- Job: one of two links that lift the front of a reclining chair's seat as the seat slides forward.
- Datum: the lower pin, fixed to the base. The upper pin, on the seat, starts 343 mm behind and 338 mm above it, and ends 149 mm behind and 458 mm above.
- Both pins are 12 mm. Each turns in a bought bronze bush, 16 mm outside, with a 6 mm barrel and a 2 mm flange.
- Each pin leaves 8.2 mm between the neighbouring plate and its clip, for the link and the flange. The plates are 4 mm thick, and both stand on the link's inner side.
- Load: up to 2.7 kN of compression along the line of the pins.
- Slow swinging, a few times a day, in a dry room.
- 3,000 a year.

The two pin positions set the centres at √(343² + 338²) = 481.6 mm. The load runs along the line of the pins, so a straight flat bar is enough, and its stiffness and strength across its thickness decide the size. At 40 x 6 mm, S235 buckles at π² x 210,000 x 720 / 481.6² = 6.4 kN, 2.4 times the load. At 4 mm it would buckle at 1.9 kN and fail. Six millimetres also matches the bush's barrel and, with the flange, fills the pin's grip but for 0.2 mm of play.

Both plates stand on the same side of the link, and their middle lies 2 + 2 + 3 = 7 mm from its own, so the load also bends it. At worst, with pins that tilt freely, the bow raises this bending 1.9 times halfway along. The section there has 240 mm² and a modulus of 240 mm³, and carries 2,700 / 240 + 2,700 x 7 x 1.9 / 240 = 161 N/mm². S235 yields at 235, which the link would reach at 3.3 kN, 1.2 times the load. It holds, but with little to spare for a part that carries a sitter. The links should therefore be cut from S355: it is no stiffer, but at the same size it yields only at 3.9 kN, 1.4 times the load.

The ends are round about the pins, which leaves 12 mm of steel beside each 16 mm seat. The section there is 24 x 6 mm and carries 19 N/mm² of compression and up to 2,700 x 7 / 144 = 131 N/mm² of bending, 150 in all.

At 3,000 a year, laser cutting needs no tool. The bush seats are then reamed in a jig, because both links must have the same length or the seat would twist. Powder coating protects the rest. Masks keep it off the seats and off a circle of 24 mm round them on both faces: at 0.08 mm a face, it would take up 0.16 of the 0.2 mm of play.

CAD program (CadQuery, mm):

```python
"""Swing link, drawn lying along x: the lower pin is at the origin, the upper pin at +x."""

import math
import cadquery as cq


BUSH_SEAT = 16
LINK = 6
LUG_HIGH = 34
FOOT_HIGH, BASE_TUBE, BASE_TUBES_X = 8, (60, 25), (445, 1160, 1400)
BASE_TOP = FOOT_HIGH + BASE_TUBE[1]
ROD_Z = BASE_TOP + LUG_HIGH
LINK_FOOT = (BASE_TUBES_X[0], ROD_Z)
LINK_HEAD = (788, 405)


def make_swing_link():
    length = math.dist(LINK_FOOT, LINK_HEAD)
    return (
        cq.Workplane("XY")
        .moveTo(length / 2, 0)
        .slot2D(length + 40, 40)
        .pushPoints([(0, 0), (length, 0)])
        .circle(BUSH_SEAT / 2)
        .extrude(LINK)
    )


result = make_swing_link()
```
